A television hangs on the wall by four M4 threads, and each needs a support that ties it to the steel chassis. The datum is the chassis pad under the thread's axis.

The pad has two M3 threads, 17 mm above and below the axis. The wall plate's face lies 26.7 mm from the pad. The M4 thread is a self-clinching standoff with a 7.1 mm body, 6 mm long, pressed in from the chassis side. A boss of the plastic cover, 11 mm across, comes down round the standoff to 22.2 mm from the pad.

At four times the set's weight each support takes 60 N of vertical load at the wall plate, and the upper two also about 25 N at each M3 screw, pulling away from the chassis. Indoor air. 1.2 million a year.

A strip of zinc-coated steel, 16 x 1.5 mm, bent to a hat, bridges the gap with one part and no welding. The standoff's 6 mm, counted from the underside of the top, puts the outer face at 22.2 mm, where the cover's boss ends.

The load tips the hat about the bend of one foot and pulls on the other foot's screw: 60 N x 26.7 mm / 28 mm = 57 N. On the upper pair 25 N is added, so the foot bends under 82 N x 8 mm / 6 mm³ = 109 MPa, below the 140 MPa or so at which soft sheet yields.

The legs stand 20 mm apart over their outsides. The 3.5 mm screw holes then lie almost 4 mm clear of the bends, so they stay round and a screw head sits flat.

At over a million a year a progressive die pierces, bends and parts it in one pass. The bends have an inside radius of one sheet thickness.

The model, in CadQuery:

```python
"""Wall bracket."""

import math

import cadquery as cq

FLOOR_Z = 32
PAN_T = 0.8
BOSS_H = 5
BOSS_Z = FLOOR_Z + BOSS_H + PAN_T
CLEAR = 3.5
BRACKET_T, BRACKET_W, BRACKET_SPAN, BRACKET_HOLE, BRACKET_L = 1.5, 16, 20, 17, 46
STANDOFF_D, STANDOFF_L, STANDOFF_PROUD = 7.1, 6, 0.5
DEPTH = 64
STANDOFF_Z = DEPTH + STANDOFF_PROUD - STANDOFF_L  # a wall plate is clamped on steel, clear of the cover
BRACKET_H = STANDOFF_Z + BRACKET_T - BOSS_Z


def hat(t, width, span, height, length):
    """A strip bent to a hat section along y, standing on z = 0, with bends of radius t."""
    half = [(span / 2 - t, height - t), (span / 2 - t, 0), (length / 2, 0), (length / 2, t), (span / 2, t), (span / 2, height)]
    section = half + [(-y, z) for y, z in reversed(half)]
    part = cq.Workplane("YZ").polyline(section).close().extrude(width / 2, both=True)
    for corners, radius in ((((span / 2 - t, height - t), (span / 2, t)), t), (((span / 2, height), (span / 2 - t, 0)), 2 * t)):
        part = (
            part.edges("|X")
            .filter(lambda e: any(math.hypot(abs(e.Center().y) - y, e.Center().z - z) < 0.01 for y, z in corners))
            .fillet(radius)
        )
    return part


result = (
    hat(BRACKET_T, BRACKET_W, BRACKET_SPAN, BRACKET_H, BRACKET_L)
    .copyWorkplane(cq.Workplane("XY", origin=(0, 0, BRACKET_H)))
    .hole(STANDOFF_D)
    .rarray(1, 2 * BRACKET_HOLE, 1, 2)
    .hole(CLEAR)
)
```
